- Carries the left hinge tower of a dumper's tipping skip on the frame. Datum: hinge axis, and the machine's middle plane.
- Below: a 10 mm frame flange, its top 125 mm under the axis. It starts 8 mm behind the axis, and its outer edge is 288 mm from the middle.
- The flange has 13.5 mm holes 53, 178, 238 and 298 mm behind the axis. The first is 238 mm from the middle, the others 250 mm.
- Above: a 12 mm upright plate is welded on, centred 261 mm from the middle, from 30 mm ahead of the axis to 138 mm behind.
- Load at the axis: 25 kN when the tipping cylinder reaches its relief pressure, rearward with the skip down, mostly upward with it raised.
- The track passes 100 mm below the flange's top.
- With the skip down, a bearer across its underside passes 20 mm above the flange's top, from 193 to 233 mm behind the axis.
- Mud and rain. The tower must come off for repair. 150 a year.

The push at the hinge tries to roll the tower backward: 25 kN × 0.125 m = 3.1 kN m. A long foot turns that into modest bolt forces. This one is 355 mm long, and its rear edge lies 270 mm behind the front bolt, so with a rigid foot that bolt would see about 12 kN even alone, or 30 kN when the pull is upward.

It is 8 mm S235, laser-cut and folded once. The outer edge turns down to a total depth of 48 mm. Flat, the 96 mm wide plate has a section modulus of about 1,000 mm³; with the folded leg it has about 4,800, before the holes. Even so the foot gives under the rearward push: 12 kN at its rear edge, 185 mm behind the upright, would bend it with 2.1 kN m, and it yields at 4,800 mm³ × 235 MPa = 1.1 kN m. So the rear edge bears only 6.1 kN. Another 17.4 kN presses on the flange under the upright's end, 85 mm behind the front bolt, and that bolt sees about 24 kN. A pull straight up bends the foot with only 0.9 kN m, so its 30 kN stands. Halfway through tipping, though, the 25 kN points up and back at 45°, and turns the foot about the front bolt with 17.7 kN × (53 + 125) mm = 3.1 kN m. With 6.1 kN at the rear edge again, 17.6 kN presses under the upright's end, and the bolt sees about 41 kN, the most of all. The bolts must be class 8.8, which has a proof load of 49 kN in M12. The leg hangs outside the frame flange, with 12 mm between them, so the bend's inner radius doesn't touch the flange's edge.

Three M12 bolts sit behind the upright, where a socket reaches them freely once the skip is tipped and propped. That is for tightening only: the tipped skip still hangs on the tower, so it must be lifted off before the bolts are undone. With the skip down, its bearer passes 4.5 mm above the head of the middle one. The fourth stands inboard of it, at 238 mm, so that its head clears the plate.

The model, in FreeCAD:

```python
"""Tower foot left.
The origin is on the ground in the machine's middle plane; x runs rearward, z up, and the left side is -y.
The hinge axis lies at x = -608, z = 600."""

import math
import FreeCAD as App
import Part
from FreeCAD import Vector

X, Y, Z = Vector(1, 0, 0), Vector(0, 1, 0), Vector(0, 0, 1)
CLEAR = {3: 3.4, 5: 5.5, 6: 6.6, 8: 9, 10: 11, 12: 13.5, 16: 17.5}  # clearance holes

FRAME_TOP = 475
FLANGE_Y = 288
FOOT_T, FOOT_BOLTS = 8, [(-310, 250), (-370, 250), (-430, 250), (-555, 238)]

top, front, rear, out = FRAME_TOP + FOOT_T, -640, -285, FLANGE_Y + 20
inner, bottom = 212, top - 48
radius = math.ceil(1.25 * FOOT_T)  # inside of the bend
reach = radius + FOOT_T


def at(y, z):
    return Vector(front, y, z)


def bend(r):
    """Quarter arc about the bend's axis, from the base flange to the side flange."""
    y, z = out - reach, top - reach
    d = r * math.sqrt(0.5)
    return Part.Arc(at(y, z + r), at(y + d, z + d), at(y + r, z)).toShape()


# Sheet metal section, extruded along x
section = Part.Wire([
    Part.makeLine(at(inner, top), at(out - reach, top)),
    bend(reach),
    Part.makeLine(at(out, top - reach), at(out, bottom)),
    Part.makeLine(at(out, bottom), at(out - FOOT_T, bottom)),
    Part.makeLine(at(out - FOOT_T, bottom), at(out - FOOT_T, top - reach)),
    bend(radius),
    Part.makeLine(at(out - reach, FRAME_TOP), at(inner, FRAME_TOP)),
    Part.makeLine(at(inner, FRAME_TOP), at(inner, top)),
])
foot = Part.Face(section).extrude(X * (rear - front))


def edges_at(shape, y, z):
    """Edges whose centres lie at y and z."""
    return [e for e in shape.Edges
            if abs(e.CenterOfMass.y - y) < 1e-3 and abs(e.CenterOfMass.z - z) < 1e-3]


# Rounded corners of the two flanges
foot = foot.makeFillet(8, edges_at(foot, inner, top - FOOT_T / 2))
foot = foot.makeFillet(10, edges_at(foot, out - FOOT_T / 2, bottom))

for x, y in FOOT_BOLTS:
    foot = foot.cut(Part.makeCylinder(CLEAR[12] / 2, FOOT_T + 2, Vector(x, y, FRAME_TOP - 1), Z))

# Handed pieces are drawn for the right side.
result = foot.mirror(Vector(0, 0, 0), Y)
Part.show(result)
```
